- Stands an air cylinder on the foot plate of a robot leg and sets its height.
- The cylinder's tail is threaded M22 × 1.5 and 20 mm long, with two flats 16 apart. Its rear face must lie 31 mm above the foot plate.
- The foot plate has a seat 14 mm across and 2.5 deep on the same axis. An M8 screw comes up through it and ends 8 mm above the plate.
- A screw head 18 mm across stands on the plate, its centre 30 mm from this axis.
- Load along the axis: 188 N push, 158 N pull, reversing as the leg works. About 1.7 N m of bending comes with it.
- Dry laboratory air; twelve a year.

Everything here lies on one axis, so the sleeve is turned from 6061-T6 bar. It is 31 mm long, the height asked for, and the cylinder's rear face beds on its upper end.

The bore is 22 mm deep for the 20 mm tail, so the face seats before the tail touches bottom. A relief 3.15 mm long at the bore's floor gives the threading tool its run-out. With 28 mm outside, the wall is 3 mm and stays 7 mm clear of the neighbouring screw head. At the relief there are still 222 mm² of metal, under 1 MPa from 188 N; the 1.7 N m of bending adds about 1.3 MPa.

Below the bore is a 9 mm floor, tapped M8 through the pilot. The screw ends 1 mm short of the bore, clear of the tail. The pilot, 13.9 mm across and 2 long, centres the sleeve in its seat.

The part in build123d (millimetres):

```python
"""Cylinder sleeve."""

from build123d import *

LEAD_IN = 0.5  # chamfer on the pilot and the outer edges
PILOT_PLAY = 0.1  # comes off the pilot's diameter
MOUNT_D = 22  # ISO 6432 nose and tail, M22 x 1.5
SLEEVE_D = 28
SLEEVE_L = 31
FOOT_PILOT_D = 14  # seat in the foot plate
SLEEVE_BORE_DEPTH = 22
SLEEVE_RELIEF = 3.15
SLEEVE_RELIEF_D = MOUNT_D + 0.4
PILOT_L = 2  # below the face that stands on the foot plate


def half_section(*points):
    """A closed outline of (radius, z) points, to revolve about z."""
    with BuildSketch(Plane.XZ) as section:
        Polygon(*points, align=None)
    return section.sketch


def ring_section(inside, outside, low, high):
    return half_section((inside / 2, low), (outside / 2, low), (outside / 2, high), (inside / 2, high))


r, pilot, mount, floor = SLEEVE_D / 2, (FOOT_PILOT_D - PILOT_PLAY) / 2, MOUNT_D / 2, SLEEVE_L - SLEEVE_BORE_DEPTH
with BuildPart() as sleeve:
    revolve(half_section(
        (8 / 2, -PILOT_L), (pilot - LEAD_IN, -PILOT_L), (pilot, LEAD_IN - PILOT_L), (pilot, 0),  # M8 in the pilot
        (r - LEAD_IN, 0), (r, LEAD_IN), (r, SLEEVE_L - LEAD_IN), (r - LEAD_IN, SLEEVE_L),
        (mount, SLEEVE_L), (mount, floor), (8 / 2, floor)), Axis.Z)  # M22 x 1.5 for the ISO 6432 tail
    revolve(ring_section(0, SLEEVE_RELIEF_D, floor, floor + SLEEVE_RELIEF), Axis.Z, mode=Mode.SUBTRACT)

result = sleeve.part
```
